Two of these pins tie the side plates of a 1 t plate clamp together, so 6,000 are needed a year. The plates are 42CrMo4 forgings with their inner faces 30 mm apart; each has a 15 mm hole through a 7 mm thick boss, countersunk 3 mm at 45° on the outside, and the joined body is afterwards hardened, tempered and powder coated as one. Between the plates both pins also stop the clamp's swinging fork, and one stops a lock arm, whose heel of 5 mm radius comes to rest with its centre 14 mm from the pin's axis and presses with up to 800 N: 300 N by hand on the lever's grip, 69 mm from its shaft, and 2.5 Nm from the lock spring, borne at an arm of 29 mm.

The pin has to set the 30 mm gap, stay in for good and go through the body's heat treatment. I turn it from 42CrMo4, the plates' own steel, so that it hardens with them, and weld it in with preheat.

The middle is 30 mm long and 18 mm across: the heel's centre stops at 14 mm and its radius is 5, which leaves 9 mm for the pin's. Its shoulders bear on the plates' inner faces, so the gap comes from one turned length and not from a fixture.

The spigots are 14.8 mm across, 0.2 mm under the holes, so both plates slip on. At 9.5 mm long they stand 2.5 mm beyond the 7 mm bosses and give the bead in the countersink a side to fuse to. Their ends have 0.8 mm chamfers that lead them into the holes. Both ends are alike, so the pin cannot go in the wrong way round.

The model, in FreeCAD:

```python
"""Body pin."""

import FreeCAD as App
import Part
from FreeCAD import Vector

GAP = 30
BODY_PIN_D = 18
SPIGOT_D = 15
SPIGOT_L = 9.5
PLAY = 0.2  # off the holes' diameter, so that the plates slip on


def turned(steps, bevel=0.5):
    """A round piece along z from 0: steps of (diameter, length), chamfered at both ends."""
    cylinders = []
    z = 0
    for diameter, length in steps:
        cylinders.append(Part.makeCylinder(diameter / 2, length, Vector(0, 0, z)))
        z += length
    piece = cylinders[0].multiFuse(cylinders[1:]).removeSplitter().Solids[0]
    ends = [e for e in piece.Edges if min(abs(e.CenterOfMass.z), abs(e.CenterOfMass.z - z)) < 1e-4]
    return piece.makeChamfer(bevel, ends)


spigot = (SPIGOT_D - PLAY, SPIGOT_L)

result = turned([spigot, (BODY_PIN_D, GAP), spigot], 0.8)
Part.show(result)
```
